In a guitar pickup, six M3 steel pole screws stand in a row beside a flat bar magnet. We need the piece that leads the magnet's flux into them.

Take the middle of the row as datum. The screws pass through at ±5, ±15 and ±25 mm and must turn freely. Two 2.2 mm tapping screws also pass through, at ±20 mm. The magnet is 58 mm long and 3 mm thick, and its long face lies 3 mm from the row's axis. On the other side there is 9 mm of room.

A flat base plate lies below and a coil former above. Both also touch the magnet, so the piece must be level with it. It carries no load beyond the clamping of the two tapping screws, but it must not rust inside the pickup. 6,000 a year.

Flux needs iron, so this is mild steel S235. It is a plain bar, sawn to length, drilled in a jig, tumbled and nickel-plated against rust; no tool has to be made for its outline.

It is 58 mm long and 3 mm thick, like the magnet, so the two touch over the magnet's whole face and the coil former lies flat on both. The width is 6 mm, the same on either side of the row, so it can't be fitted the wrong way round.

The pole holes are 3.3 mm. That lets an M3 screw turn with only 0.15 mm of air round it for the flux to cross, and leaves 1.35 mm of steel on each side. The two holes for the tapping screws are 2.4 mm.

The part in CadQuery (millimetres):

```python
"""Keeper."""

import cadquery as cq

POLE_X = [(i - 2.5) * 10 for i in range(6)]
BOBBIN_SCREW_X = 20
ALNICO = (58, 12.5, 3)
KEEPER = (58, 6, ALNICO[2])

# carries the magnet's flux to the pole screws
keeper = (
    cq.Workplane("XY", origin=(0, 0, -KEEPER[2]))
    .box(*KEEPER, centered=(True, True, False))
    .faces(">Z")
    .workplane(origin=(0, 0, 0))
    .pushPoints([(x, 0) for x in POLE_X])
    .hole(3.3)
    .faces(">Z")
    .workplane(origin=(0, 0, 0))
    .pushPoints([(s * BOBBIN_SCREW_X, 0) for s in (-1, 1)])
    .hole(2.4)
)

result = keeper
```
